- A compound gear in a toy's gear train, between the crown gear's pinion and the third gear. All teeth are module 0.5 with a 20 degree pressure angle.
- It idles on a 3 mm steel crankshaft, which turns the same way at 78 rpm while this gear makes about 860.
- Datum: the gearbox's inner wall, square to the shaft.
- Driven by a 10-tooth pinion (profile shift +0.3), 11.25 mm above, 0.6 to 3.5 from the wall.
- Drives a 33-tooth wheel (shift -0.3), 11.25 below, 3.3 to 5.6 from the wall.
- Ratio wanted from that pinion: 3.5:1.
- A clutch hub on the same shaft starts 6.3 from the wall. The box leaves 9.8 mm of radius, but only 9.5 straight below, where its boss for the third gear's shaft stands 3.15 out from the wall.
- Load: 5.5 mN m when the clutch slips, losses aside.
- Greased; 200,000 a year.

A ratio of 3.5 from 10 teeth makes the wheel 35 teeth, and (10 + 35) × 0.25 gives exactly the 11.25 centre. The same centre to a 33-tooth wheel calls for a 12-tooth pinion. The shifts mirror those of the mating gears, -0.3 on the wheel and +0.3 on the pinion, which thickens the small pinion's teeth and leaves the centres alone.

At the clutch's limit the pinion's teeth carry 5.5/3 = 1.8 N, little for moulded acetal, which also runs on greased steel without a bush. The bore is 3.1 mm, with a lead-in where the shaft enters.

Lengthwise the gear fills its space: a 10 mm hub ends 0.25 short of the wall, and the pinion ends 0.2 short of the clutch. The hub faces a wall, so the mark left by the moulding gate is sunk in a well 0.3 deep, where it can't rub.

CAD program (build123d, mm):

```python
"""Second gear. Idles on the plain part of the crankshaft, which lies along x. The gearbox's inner wall is at x = -7.6, and z points up to the crown gear."""

import math
from build123d import *

FAR = 24  # past both ends of the gear
LEAD_IN = 0.4  # chamfer at the mouth of a bore, unless another is given; this gear's is 0.3
AXIS = [(0, 0)]
MODULE = 0.5
BACKLASH = 0.05
STAGES = [(10, 35, 0.3), (12, 33, 0.3), (9, 36, 0.4)]  # pinion, wheel, profile shift
WHEEL_X = [(-7, -4.7), (-4.3, -2), (0.1, 2.6)]
CRANKSHAFT_D = 3
RUN = 0.1
GEAR_END = 7.35  # hubs end here, beside the gearbox's walls
CLUTCH_BACK = -1.3
GATE_AT, GATE_WELL_D, GATE_WELL = 3.2, 2, 0.3  # from the axis; on a face that passes another, the gate's vestige is sunk in a well


def pegs(plane, spots, d, start, end, taper=0):
    """Round pegs or holes from start to end off a plane; d at the start, closing in by the taper."""
    length = abs(end - start)
    places = [Plane(plane.from_local_coords((u, v, start)), x_dir=plane.y_dir, z_dir=plane.z_dir * (end - start)) for u, v in spots]
    return [Solid.make_cone(d / 2, d / 2 - length * math.tan(math.radians(taper)), length, p) if taper else Solid.make_cylinder(d / 2, length, p) for p in places]


def lead_ins(plane, spots, d, mouth, way, size=LEAD_IN):
    """The chamfers of holes that run that way from their mouths."""
    return pegs(plane, spots, d + 2 * size, mouth, mouth + way * size, 45)


def gear_sketch(teeth, shift, first, plane):
    """Involute teeth of 20 degrees; the first points that way, in degrees from the plane's x."""
    pitch, pressure = MODULE * teeth / 2, math.radians(20)
    base, tip, root = pitch * math.cos(pressure), pitch + MODULE * (1 + shift - 0.1 * (teeth < 10)), pitch - MODULE * (1.25 - shift)
    start = max(base, root)

    def flank(radius, tooth, side):
        roll = math.acos(base / max(radius, base))
        angle = (MODULE * (math.pi / 2 + 2 * shift * math.tan(pressure)) - BACKLASH) / (2 * pitch) + math.tan(pressure) - pressure - math.tan(roll) + roll
        turn = math.radians(first) + 2 * math.pi * tooth / teeth + side * angle
        return plane.from_local_coords((radius * math.cos(turn), radius * math.sin(turn), 0))

    edges = []
    for k in range(teeth):
        for side in (-1, 1):
            edges.append(Edge.make_three_point_arc(*(flank(r, k, side) for r in (start, (start + tip) / 2, tip))))
            if root < start:
                edges.append(Edge.make_line(flank(root, k, side), flank(start, k, side)))
        edges += [Edge.make_line(flank(tip, k, -1), flank(tip, k, 1)), Edge.make_line(flank(root, k, 1), flank(root, k + 1, -1))]
    return Face(Wire(edges))


def pinion(stage, toward, start, end):
    """Adds a stage's pinion, with a gap toward its wheel."""
    teeth, _, shift = STAGES[stage]
    extrude(gear_sketch(teeth, shift, toward + 180 / teeth, Plane.YZ.offset(start)), end - start, dir=(1, 0, 0))


def wheel(stage, toward):
    """Adds a stage's wheel, with a tooth toward its pinion."""
    (_, teeth, shift), (start, end) = STAGES[stage], WHEEL_X[stage]
    extrude(gear_sketch(teeth, -shift, toward, Plane.YZ.offset(start)), end - start, dir=(1, 0, 0))


def bore(d, start=-FAR, end=FAR):
    add(pegs(Plane.YZ, AXIS, d, start, end), mode=Mode.SUBTRACT)


def running_bore(shaft_d, mouth):
    """With a lead-in at its +x end, in the pinion, where the shaft enters."""
    bore(shaft_d + RUN)
    add(lead_ins(Plane.YZ, AXIS, shaft_d + RUN, mouth, -1, 0.3), mode=Mode.SUBTRACT)


def gate_well(face, way):
    add(pegs(Plane.YZ, [(0, GATE_AT)], GATE_WELL_D, face, face + way * GATE_WELL, 20), mode=Mode.SUBTRACT)


with BuildPart() as gear:
    wheel(0, 90)
    pinion(1, -90, WHEEL_X[0][1], CLUTCH_BACK - 0.2)
    add(pegs(Plane.YZ, AXIS, 10, -GEAR_END, WHEEL_X[0][0]))
    running_bore(CRANKSHAFT_D, CLUTCH_BACK - 0.2)
    gate_well(-GEAR_END, 1)

result = gear.part
```
